A robot's column is a 100 x 100 x 4 mm steel tube, welded at each end to a flange that bolts to the structure above or below. From the tube's axis, the mating plates have clearance holes for four M8 screws at ±62 mm across and ±57 mm fore and aft, and holes for two 6 mm pins at ±62 mm across, 28 mm ahead. Leads pass through a 70 mm opening. Both arms braking together can bend the column with 314 N m, and the two ends must be true to each other after welding. 100 flanges are needed a year.

Welding pulls a plate out of flat, so the accurate work has to come last. The blank is laser-cut from S235, 2 mm thicker than needed, with its 70 mm opening. It is welded all round to the tube. Only then is the face milled down to 10 mm and the holes made.

The outline is 150 x 140 mm, which leaves 13 mm from every screw's centre to the edge. The screws lie outside the tube, so they can be threaded right through and a long one may stick out behind. Under 314 N m, tipping about the flange's edge, each of the two far M8 screws takes 314 / (2 x 0.127) = 1.24 kN, little beside its preload.

The pin holes are 0.02 mm under size, so that the pins press in. Because they sit 28 mm ahead of the axis, the column can't be fitted back to front.

The model, in FreeCAD:

```python
"""Mast flange. Origin: the side that is welded to the mast, the column's tube, 35 mm ahead of the tube's axis; -y is ahead, and z points to the mating plate."""

import FreeCAD as App
import Part
from FreeCAD import Vector

DOWN = Vector(0, 0, -1)
TIGHT = 0.02  # interference of a dowel


def tapped(d, depth, places):
    """A tapped hole at each place."""
    return [Part.makeCylinder(d / 2, depth, p, DOWN) for p in places]


def bored(d, depth, places):
    return [Part.makeCylinder(d / 2, depth, p, DOWN) for p in places]


def grid(xs, ys, z=0):
    return [Vector(x, y, z) for x in xs for y in ys]


def both(v):
    return (-v, v)


FRAME_DOWEL = 6
MAST_Y = 35
MAST_FLANGE, MAST_BOLTS, MAST_HOLE = (150, 140, 10), (62, 57), 70


def mast_bolts(z):
    return [Vector(0, MAST_Y, 0) + p for p in grid(both(MAST_BOLTS[0]), both(MAST_BOLTS[1]), z)]


def mast_dowels(z):
    return grid(both(MAST_BOLTS[0]), [MAST_Y - 28], z)  # off centre, so that the mast fits one way only


def mast_flange_plate(thick):
    length, width = MAST_FLANGE[:2]
    plate = Part.makeBox(length, width, thick, Vector(-length / 2, MAST_Y - width / 2, 0))
    corners = [e for e in plate.Edges if e.BoundBox.ZLength > thick / 2]
    plate = plate.makeFillet(10, corners)
    return plate.cut(Part.makeCylinder(MAST_HOLE / 2, thick, Vector(0, MAST_Y, 0)))


plate = mast_flange_plate(MAST_FLANGE[2])
holes = tapped(8, MAST_FLANGE[2], mast_bolts(MAST_FLANGE[2]))
holes += bored(FRAME_DOWEL - TIGHT, MAST_FLANGE[2], mast_dowels(MAST_FLANGE[2]))
flange = plate.cut(holes)

result = flange
Part.show(result)
```
